A gear case on the robot's left wheel arm is open on its outboard side. Its cover must keep dust out and grease in, and carry the outer ends of several shafts. Places are (forward of the axle, above the floor) in mm; depth counts outboard.

The case's rim is at depth 12.7, its walls 1.6 mm thick there, their inner face 2 mm inside lobes of radius 22.8 round (0, 36), 18 round (43.8, 31.7), 13.3 round (61.7, 30) and 21 round (23.9, 38.4). Bosses with 1.75 mm pilots stand at (62, 67), (-20.8, 48) and (12.7, 15.7).

Pins of 3 mm at (43.8, 31.7) and (23.9, 38.4) end at depth 14; their gears end at 12.3. The axle's 6 mm journal at (0, 36) starts at 7.9, ends at 14.3 and presses with up to 34 N. At (61.7, 30) the arm needs a 4 mm steel pivot pin to depth 17.5, 8 mm long, knurled at its inner end and loaded with 20 N. The housing's wall begins at 15.3. Two ribs of the housing stop the arm's swing at the cover's edge: at (23.9, 59.4) with the wheel up, and behind the boss at (62, 67) with the wheel dropped. Yearly number: 500,000.

The axle's journal turns in this cover, so acetal serves as bearing and lid in one moulding.

The plate is 1.8 mm thick, from depth 12.7 to 14.5. Three countersunk screws hold it, so no head meets the housing's wall. Just inside the case's walls a lip 0.8 mm deep makes a lapped joint, and dust finds no straight way in there. The bores for the axle and the gear pins are open to the outside, and only the grease in their gaps of 0.06 to 0.1 mm a side keeps dust out. The lip stops at the lower boss, which stands within the case.

Bosses on the inner face make the bearings longer. The one for the axle reaches in to depth 8.2 and stops the gear after 0.3 mm. Those for the gear pins leave 0.15 mm to the gears, and 1.55 mm of each pin is held.

The pivot pin presses into a boss from depth 8.8 to 15.1, so 5.6 mm of it is held. That keeps it square under 20 N and leaves 0.2 mm to the wall.

The part in CadQuery (millimetres):

```python
"""Left arm cover: x is forward of the axle, z outboard.

It is drawn for the right arm, with y up from the floor, and mirrored at the end, so y points down in the result.
"""

import math
import cadquery as cq

THIN = 2.0  # small housings and ribs that carry load
DRAFT = 1.0
SMALL_BOSS = 4.6
SUNK_HEAD = 4.4  # ISO 7050 ST2.2
PIN_D = 3
MOTOR_PINION = (0.6, 12, 0.3)
FIRST_WHEEL = (0.6, 48, -0.3)
SECOND_PINION, SECOND_WHEEL = (0.7, 12, 0.3), (0.7, 48, -0.3)
THIRD_PINION, AXLE_WHEEL = (0.8, 12, 0.3), (0.8, 48, -0.3)
CASE_TOP = 12.7
CASE_LID = 1.8
LOW_GEARS, HIGH_GEARS = (2.4, 7.9), (8.3, 12.3)
WHEEL_D = 72
AXLE = (0, WHEEL_D / 2)
ARM_PIVOT = (61.7, 30)
HORN, HORN_R, HORN_PEG = (62, 67), 4, 5


def polar(r, angle, about=(0, 0)):
    return about[0] + r * math.cos(math.radians(angle)), about[1] + r * math.sin(math.radians(angle))


def slope(height, draft=DRAFT):
    return height * math.tan(math.radians(draft))


def bearing(a, b):
    return math.degrees(math.atan2(b[1] - a[1], b[0] - a[0]))


def meet(a, ra, b, rb, side=1):
    """The point ra from a and rb from b, on the left (1) or right (-1) of the line from a to b."""
    d = math.dist(a, b)
    return polar(ra, bearing(a, b) + side * math.degrees(math.acos((ra * ra + d * d - rb * rb) / (2 * ra * d))), a)


def belt(circles, z):
    """The outline of a belt round circles (x, y, r), which are listed counter-clockwise."""
    pairs = list(zip(circles, circles[1:] + circles[:1]))
    ways = [bearing(a, b) - math.degrees(math.acos((a[2] - b[2]) / math.dist(a[:2], b[:2]))) for a, b in pairs]
    outline = cq.Workplane("XY", origin=(0, 0, z)).moveTo(*polar(circles[0][2], ways[0], circles[0]))
    for (a, b), way, onward in zip(pairs, ways, ways[1:] + ways[:1]):
        turn = (onward - way) % 360
        outline = outline.lineTo(*polar(b[2], way, b)).threePointArc(
            polar(b[2], way + turn / 2, b), polar(b[2], way + turn, b)
        )
    return outline.close()


def lobes(circles, grow):
    return [(x, y, r + grow) for x, y, r in circles]


def plate(circles, z0, z1):
    """A belt that has its outline at z0, and narrows by the draft toward z1."""
    narrowed = lobes(circles, -slope(abs(z1 - z0)))
    return cq.Workplane(obj=cq.Solid.makeLoft([belt(circles, z0).val(), belt(narrowed, z1).val()], True))


def boss(place, d, root, tip):
    """d is the diameter at the tip."""
    height = abs(tip - root)
    return cq.Solid.makeCone(
        d / 2 + slope(height), d / 2, height, cq.Vector(*place, root), cq.Vector(0, 0, tip - root)
    )


def spun(profile, place):
    """A profile of (radius, z), turned about z."""
    return cq.Workplane("XZ").polyline(profile).close().revolve(360, (0, 0), (0, 1)).translate((*place, 0))


def pilot(place, d, mouth, floor):
    """Cored hole with a lead-in, for thread-forming screws and pins."""
    way = math.copysign(1, floor - mouth)
    return spun([(0, mouth), (d / 2 + 0.3, mouth), (d / 2, mouth + 0.3 * way), (d / 2, floor), (0, floor)], place)


def countersink(place, top, floor):
    """For ST2.2 heads that lie at top."""
    r = SUNK_HEAD / 2
    return spun([(0, floor), (1.2, floor), (1.2, top - (r - 1.2)), (r, top), (0, top)], place)


def pitch_r(gear):
    return gear[0] * gear[1] / 2


def centres(a, b):
    return pitch_r(a) + pitch_r(b)


AXLE_STUB = 6
FIRST_AT = polar(centres(MOTOR_PINION, FIRST_WHEEL), bearing(ARM_PIVOT, AXLE), ARM_PIVOT)
SECOND_AT = meet(FIRST_AT, centres(SECOND_PINION, SECOND_WHEEL), AXLE, centres(THIRD_PINION, AXLE_WHEEL), -1)
ARM_LOBES = [(*AXLE, 22.8), (*FIRST_AT, 18), (*ARM_PIVOT, 13.3), (*SECOND_AT, 21)]
INNER_SCREW = polar(24, -58, AXLE)  # its boss stands inside the case, between the gears, which keeps the arm's underside high
ARM_SCREWS = [HORN, polar(24, 150, AXLE), INNER_SCREW]


def make_right_arm_cover():
    top = CASE_TOP + CASE_LID

    cover = plate(ARM_LOBES, CASE_TOP, top)
    cover = cover.union(plate([(HORN[0] - 2, 42, 8), (*HORN, HORN_R)], CASE_TOP, top))
    for place in ARM_SCREWS[1:]:
        cover = cover.union(boss(place, SMALL_BOSS + 1 - 2 * slope(CASE_LID), CASE_TOP, top))

    # the lap keeps dust out
    lap = belt(lobes(ARM_LOBES, -THIN - 0.1), CASE_TOP).extrude(-0.8)
    lap = lap.cut(belt(lobes(ARM_LOBES, -THIN - 1), CASE_TOP).extrude(-0.8))
    cover = cover.union(lap)

    pins = [FIRST_AT, SECOND_AT]
    for place in pins:
        cover = cover.union(boss(place, PIN_D + 3, CASE_TOP + 1, HIGH_GEARS[1] + 0.15))
    for place in pins:
        cover = cover.cut(pilot(place, PIN_D + 0.12, HIGH_GEARS[1] + 0.15, top))
    for place in ARM_SCREWS:
        cover = cover.cut(countersink(place, top, CASE_TOP - 1))

    # the lap ends at the screw's boss
    cover = cover.cut(
        cq.Workplane("XY", origin=(*INNER_SCREW, CASE_TOP - 1)).circle((HORN_PEG + 0.4) / 2).extrude(1)
    )

    cover = cover.union(boss(AXLE, AXLE_STUB + 4, CASE_TOP + 1, LOW_GEARS[1] + 0.3))
    cover = cover.cut(pilot(AXLE, AXLE_STUB + 0.15, LOW_GEARS[1] + 0.3, top))

    cover = cover.union(boss(ARM_PIVOT, 8, CASE_TOP + 1, HIGH_GEARS[0] + 0.5))
    cover = cover.union(boss(ARM_PIVOT, 8, CASE_TOP + 1, top + 0.6))
    return cover.cut(pilot(ARM_PIVOT, 4, top + 0.6, HIGH_GEARS[0] + 0.5))


result = make_right_arm_cover().mirror("XZ")
```
